The guides of a robot track are roofed by a folded sheet cover, 450 mm wide inside and 2 thick, and we need the rib that carries it: 360 a year, for six places in each track. Heights are from the cover's outer top. Cover screws are M6: on top 82 each side of the middle, and in the edges 38 and 90 down. Over each rib runs a cross line, where panels may butt: at a panel's end the screw row lies 15 to one or the other side of it, elsewhere on it.

Each rib is fixed through an upright face, 33 to one side of the cross line, by M6 screws 32 down and either 50 or 85 each side of the middle. The carriage runs through inside, up to 213 from the middle and up to 95 below the top. A bay of cover weighs about 7 kg. No nut can be reached from inside once the cover is on.

Six places with different screw rows would mean several ribs. One rib with all the rows costs only a few more holes.

It is 3 mm S235, laser cut and folded. The top flange is 60 wide, with hole rows on the cross line, 33 from the web's back, and 15 to each side, so under a seam it joins both panels. Measured from the rib's own top, a web hangs 56 down, which stiffens the flange and takes the fixing screws at both spacings. At the ends, tabs reach 104 down to carry the cover's edges.

All 22 holes are 8.7 mm for self-clinching M6 nuts, since nobody can hold a loose nut inside. The tabs' inner faces lie 222 from the middle; with 4 mm nuts on them, 5 remains to the carriage. The corners have 9 mm reliefs for folding.

CAD program (CadQuery, mm):

```python
"""Cover bow. Carries the cover's top and both its edges; under the seam its flange is the joining strip. Its origin is in the middle of the web's back, level with the rib's own top, 2 below the cover's outer top."""

import cadquery as cq

THIN = 2
MEDIUM = 3
CLINCH_HOLE = 8.7
COVER_W = 454
BOW_FLANGE, BOW_MIDDLE, BOW_ROW, BOW_WEB, BOW_TAB, BOW_RELIEF = 60, 33, 15, 56, 104, 9
BOW_W = COVER_W - 2 * THIN
COVER_SCREW_Y, COVER_SCREW_DOWN = 82, (38, 90)
BOW_SCREW_DOWN, BOW_POST_Y, BOW_END_Y = 30, 50, 85
SIDES = (-1, 1)

BOW_ROWS = [BOW_MIDDLE + k * BOW_ROW for k in (-1, 0, 1)]

half = BOW_W / 2
inner = half - MEDIUM
bend = 2 * MEDIUM  # outer radius of the folds

# web and top flange
bow = (
    cq.Workplane("XZ")
    .moveTo(0, -BOW_WEB)
    .lineTo(0, -bend)
    .tangentArcPoint((bend, 0), relative=False)
    .lineTo(BOW_FLANGE, 0)
    .lineTo(BOW_FLANGE, -MEDIUM)
    .lineTo(bend, -MEDIUM)
    .tangentArcPoint((MEDIUM, -bend), relative=False)
    .lineTo(MEDIUM, -BOW_WEB)
    .close()
    .extrude(half - BOW_RELIEF, both=True)
)

# web and side flanges
channel = (
    cq.Workplane("XY", origin=(0, 0, -BOW_WEB))
    .moveTo(BOW_FLANGE, -half)
    .lineTo(bend, -half)
    .tangentArcPoint((0, bend - half), relative=False)
    .lineTo(0, half - bend)
    .tangentArcPoint((bend, half), relative=False)
    .lineTo(BOW_FLANGE, half)
    .lineTo(BOW_FLANGE, inner)
    .lineTo(bend, inner)
    .tangentArcPoint((MEDIUM, half - bend), relative=False)
    .lineTo(MEDIUM, bend - half)
    .tangentArcPoint((bend, -inner), relative=False)
    .lineTo(BOW_FLANGE, -inner)
    .close()
    .extrude(BOW_WEB - BOW_RELIEF)
)
bow = bow.union(channel)

# tabs below the side flanges
for side in SIDES:
    tab = cq.Workplane("XY").box(
        BOW_FLANGE - BOW_RELIEF, MEDIUM, BOW_TAB - BOW_WEB, centered=(False, True, False)
    )
    bow = bow.union(tab.translate((BOW_RELIEF, side * (half - MEDIUM / 2), -BOW_TAB)))

# clinch holes: top flange, both sides, web
top_holes = (
    cq.Workplane("XY")
    .pushPoints([(x, side * COVER_SCREW_Y) for side in SIDES for x in BOW_ROWS])
    .circle(CLINCH_HOLE / 2)
    .extrude(-MEDIUM)
)
side_holes = (
    cq.Workplane("XZ")
    .pushPoints([(x, THIN - down) for x in BOW_ROWS for down in COVER_SCREW_DOWN])
    .circle(CLINCH_HOLE / 2)
    .extrude(half, both=True)
)
web_holes = (
    cq.Workplane("YZ")
    .pushPoints([(side * y, -BOW_SCREW_DOWN) for side in SIDES for y in (BOW_POST_Y, BOW_END_Y)])
    .circle(CLINCH_HOLE / 2)
    .extrude(MEDIUM)
)

result = bow.cut(top_holes).cut(side_holes).cut(web_holes)
```
